- Forms the floor and both side walls of a fluorescence instrument's sample well. It must keep light out and a 100 ml spill in.
- Datum: the sample cell's vertical axis at the bench top. x runs right, y to the rear.
- Flat end plates are welded on, with inner faces at y -113 and y 64.
- A flat sill is welded round the well 132.5 mm up; its opening runs from x -212 to x 39.
- Lid: soft foam, whose free underside is 163 mm up, must be pressed 1 mm.
- Excitation beam: enters from the right at y 0, 72 mm up, through a 25 mm window.
- Bench threads, M4: x -193 and -68 at y -96 and 47. Two more, at x -36 and 16, y -12, hold a 72 mm square seat on the floor.
- Clear room wanted: 200 x 150 x 130 mm high.
- Wiped with water and ethanol; inner faces must reflect little.
- 600 a year.

A spill must find no seam in the floor, so floor and sides are one folded trough, and the only welds that a spill reaches are those of the end plates. Mild steel, 2 mm thick, folds and welds readily. Matt black powder coat goes on after welding.

- **Width:** 251 mm outside, to fill the sill's opening, and 247 mm inside. The trough is 177 mm long between the end plates, so the wanted room fits with space to spare.
- **Spill:** 100,000 mm3 / (247 x 177 - 72 x 72) mm2 = 2.6 mm deep. The walls rise far above that.
- **Height:** 164 mm, which presses the lid's foam by 1 mm.
- **Floor holes:** six of 4.5 mm. They lie below a spill, so four get sealing washers and the two under the seat are bedded in silicone.
- **Beam hole:** 20 mm, leaving a 2.5 mm ledge all round for cementing the 25 mm window. Its lower edge is 60 mm above the floor.
- **Folds:** 2 mm inside radius, which a cloth can reach.

The part in OpenSCAD (millimetres):

```openscad
// Liner. Floor and sides of the sample well; with its two ends welded on it holds light out and spills in.
// Drawn in the instrument's coordinates: the brief's datum, the cell's axis at the bench top, lies at x -67, y -119, z 76.

$fn = 96;
eps = 0.01;

THICK = 2;
WALL = 3;
PLINTH_LOW = 18;
PAN = PLINTH_LOW + WALL;
DECK = PAN + THICK;
POST_H = 45;
BENCH_T = 8;
AXIS = 72;
BENCH_LOW = DECK + POST_H;
BENCH = BENCH_LOW + BENCH_T;
BEAM = BENCH + AXIS;
CELL_X = -67;
CELL_Y = -119;
LINER_X = [-279, -28];
LINER_Y = [-234, -53];
RIM = 240;
LINER_SCREWS = [for (x = [-260, -135], y = [-215, -72]) [x, y]];
SEAT_SCREWS = [[-36, -12], [16, -12]];

left = LINER_X[0];
right = LINER_X[1];
front = LINER_Y[0];
rear = LINER_Y[1];

// A trough's section, with its two lower corners rounded.
module trough(x0, x1, low, high, r) {
    hull() {
        for (x = [x0 + r, x1 - r])
            translate([x, low + r]) circle(r);
        translate([x0, high - 1]) square([x1 - x0, 1]);
    }
}

// Folded sheet: the bends have an inner radius equal to the thickness.
module sheet() {
    translate([0, rear - THICK, 0])
        rotate([90, 0, 0])
            linear_extrude(rear - front - 2 * THICK)
                difference() {
                    trough(left, right, BENCH, RIM, 2 * THICK);
                    trough(left + THICK, right - THICK, BENCH + THICK, RIM + eps, THICK);
                }
}

module holes(points, d) {
    for (p = points)
        translate([p[0], p[1], BENCH - eps])
            cylinder(d = d, h = THICK + 2 * eps);
}

difference() {
    sheet();
    holes(concat(LINER_SCREWS, [for (s = SEAT_SCREWS) [CELL_X, CELL_Y] + s]), 4.5);
    translate([right + eps, CELL_Y, BEAM])
        rotate([0, -90, 0])
            cylinder(d = 20, h = THICK + 2 * eps);
}
```
